Please design the carrier for a generator's rear bearing. It sits in a 68 mm hole in an aluminium end plate 7 mm thick, and is fixed there for good, from outside.

Distances run inward from the plate's outer face. The bearing, 52 mm outside and 15 wide, starts at 18 and is fitted from inside. The 25 mm shaft end reaches out to 17 and must turn freely. The bearing gives 2.4 kN sideways and 950 N outward, and this part has to stop it lengthwise. During assembly a 23 mm guide bar runs through on the axis to steer the rotor in. Afterwards a 26 x 6.5 rubber cover closes that opening against rain. The copper end turns leave 110 mm of free diameter inside. Quantity: 1,500 a year.

All the faces are round and on one axis, so this is turned from bar, in 6061-T6, which can be welded to the plate.

The shank is 67.95 mm, passes through the plate and stands 5 mm out, which makes a corner for the weld. Inside, a 74 mm collar bears on the plate. The outward thrust goes through that ring, 950 N / 669 mm² = 1.4 MPa, and not through the weld.

The bearing seat is 51.994 mm, a tight fit, with 11 mm of wall round it. It ends on a shoulder with a 45 mm bore, which backs the outer ring over 3.5 mm of its radius. The recess behind the shoulder leaves 3 mm in front of the shaft's end.

Next comes a 23 mm bore as the guide for the bar, and then a 26 mm bore 7.5 mm deep, so the cover sits 1 mm below the surface. Welding can pull the seat out of true, so the seat is bored to size afterwards.

The model, in build123d:

```python
"""Rear boss. z runs inward from its outer end, which stands 5 mm outside the plate's outer face."""

from build123d import *

RIM = 3
SPIGOT_L, PLAY, EDGE, LEAD_IN = 4, 0.05, 0.5, 1  # SPIGOT_L and RIM make up the plate's 7 mm; the shank's play in its hole; chamfers
REAR_PLATE_T = RIM + SPIGOT_L
REAR_OD = 52
REAR_SEAT = REAR_OD - 0.006
COVER_W = 6.5
REAR_BEARING_Y = 18
BOSS_D, BOSS_H, BOSS_HOLE = 68, 5, 26
BOSS_LIP, BOSS_RECESS, BOSS_COLLAR, REAR_BOSS_L = 1, 45, 74, 40
GUIDE_D, GUIDE_END = 23, 19  # the bar that guides the rotor into the stator runs in this bore


def stepped(*steps):
    """Half section of a stepped round from z = 0, given each diameter and where it ends."""
    starts = [0] + [end for _, end in steps]
    return [(0, 0), *[(d / 2, z) for (d, end), start in zip(steps, starts) for z in (start, end)], (0, starts[-1])]


def rims(part, *places):
    """The round edges at each (diameter, z)."""
    return [e for e in part.edges().filter_by(GeomType.CIRCLE)
            if any(abs(2 * e.radius - d) < 0.2 and abs(e.center().Z - z) < 0.01 for d, z in places)]


with BuildPart() as boss:
    with BuildSketch(Plane.XZ):
        Polygon(*stepped((BOSS_D - PLAY, BOSS_H + REAR_PLATE_T), (BOSS_COLLAR, REAR_BOSS_L)), align=None)
        Polygon(*stepped((BOSS_HOLE, BOSS_LIP + COVER_W), (GUIDE_D, GUIDE_END), (BOSS_RECESS, BOSS_H + REAR_BEARING_Y),
                         (REAR_SEAT, REAR_BOSS_L)), align=None, mode=Mode.SUBTRACT)
    revolve(axis=Axis.Z)
    chamfer(rims(boss, (BOSS_COLLAR, REAR_BOSS_L)), EDGE)
    chamfer(rims(boss, (REAR_OD, REAR_BOSS_L)), LEAD_IN)

result = boss.part
```
